A worn battery pack slides forward onto a controller box and must lock there by itself; a thumb frees it. Two of these bolts sit in the pack's foot.

Heights are from the pack's foot, depths rearward from the floor of the bolt's channel.

- **Channel:** 7.4 wide, 5.0 deep, open at the foot. A spring 4 mm in diameter fills it from 14 to 27 high. It presses with 3 N, and 9 N after 3.5 mm of lift.
- **Thumb opening:** 5 wide, from 4 to 17.5 high, through the cover, whose outer face is at depth 10.
- **Notch in the box:** 8.2 wide, 3 deep below the foot, with its rear wall at depth 5.1.

The pack weighs under 1 kg; allow 2 g in a bump, so 10 N rearward on each bolt. Indoor use, 100 pieces a year.

Small forces, a ramp, a thumb piece and 100 a year: that is a printed part, sintered in PA12, with no mould.

The body is 7 × 4.6 mm, which leaves 0.2 mm all round in the channel. The nose reaches 2.4 mm below the foot into the 3 mm notch. Its front is a ramp at 30° to the sliding direction, so pushing the pack home lifts the bolt. Its rear is square and bears on the notch's wall. At the root, 7 × 4.2 mm carries 10 N with 0.3 MPa.

The nose's rear is set back by 0.4 mm, from 1 mm above the foot down, so that the bolt surely drops. The push home shifts it against the channel's rear wall, at depth 5.0. A nose flush with the body would have only 0.1 mm to the notch's wall at 5.1, while sintered parts vary by 0.2 to 0.3 mm. The set-back gives it 0.5 mm to drop through.

The thumb piece is 4.4 wide and 10 long in the 13.5 mm opening. This gives 3.5 mm of travel, 1.1 mm more than the nose needs, and the opening's two ends are the stops. Its upper end stands 1.5 mm out of the cover, enough to catch a thumb; the rest lies below the surface.

The model, in build123d:

```python
"""Battery latch. A sprung bolt that drops into the controller box's notch as the pack is pushed home; a thumb lifts each of the two with 9 N.
y is the height from the pack's foot; z runs rearward from the bolt's middle, which lies at depth 2.5 in the channel."""

import math
from build123d import *

RAMP_ANGLE = 30
BOLT_SLOT = (5, 4, 17.5)
BOLT_TRAVEL = 3.5
BOLT = (7, 4.6)
BOLT_NOSE = 2.4
NOSE_SET_BACK = (0.4, 1)  # keeps the nose's rear clear of the notch's wall as it drops: depth, height from which it runs down


def corner(before, at, after):
    """Start, middle and end of the arc that rounds a corner (x, y, radius), and the angle turned to the left."""
    a, p, b = (Vector(q[0], q[1]) for q in (before, at, after))
    u, v, r = (p - a).normalized(), (b - p).normalized(), at[2] if len(at) > 2 else 0
    turn = math.atan2(u.cross(v).Z, u.dot(v))
    if not r:
        return p, p, p, turn
    run = r * math.tan(abs(turn) / 2)
    return p - u * run, p + (v - u).normalized() * (r / math.cos(turn / 2) - r), p + v * run, turn


def outline(points):
    """A face from corners (x, y) or (x, y, radius)."""
    if sum(a[0] * b[1] - a[1] * b[0] for a, b in zip(points, points[1:] + points[:1])) < 0:
        points = points[::-1]
    arcs = [corner(points[k - 1], p, points[(k + 1) % len(points)]) for k, p in enumerate(points)]
    edges = []
    for (a, m, b, _), following in zip(arcs, arcs[1:] + arcs[:1]):
        if (a - b).length > 1e-6:
            edges.append(Edge.make_three_point_arc(a, m, b))
        if (b - following[0]).length > 1e-6:
            edges.append(Edge.make_line(b, following[0]))
    return Face(Wire(edges))


def layer(face, z0, z1, mode=Mode.ADD, plane=Plane.XY):
    """Extrudes a face between two heights over a plane."""
    extrude(plane.offset(z0) * face, z1 - z0, dir=plane.z_dir, mode=mode)


def ramp_run(depth):
    return depth / math.tan(math.radians(RAMP_ANGLE))


BOLT_TOP = BOLT_SLOT[2] - BOLT_TRAVEL

(w, t), tab, (back, start) = BOLT, BOLT_SLOT[0] / 2 - 0.3, NOSE_SET_BACK
with BuildPart() as p:
    layer(outline([(0, -t / 2), (BOLT_TOP, -t / 2), (BOLT_TOP, t / 2), (start, t / 2), (start, t / 2 - back), (-BOLT_NOSE, t / 2 - back), (-BOLT_NOSE, ramp_run(BOLT_NOSE) - t / 2)]), -w / 2, w / 2, plane=Plane.YZ)
    layer(outline([(BOLT_SLOT[1], 0), (BOLT_TOP, 0), (BOLT_TOP, 9, 1), (BOLT_TOP - 3, 9, 1), (BOLT_TOP - 4, 5.5, 2), (BOLT_SLOT[1], 5.5)]), -tab, tab, plane=Plane.YZ)

result = p.part
```
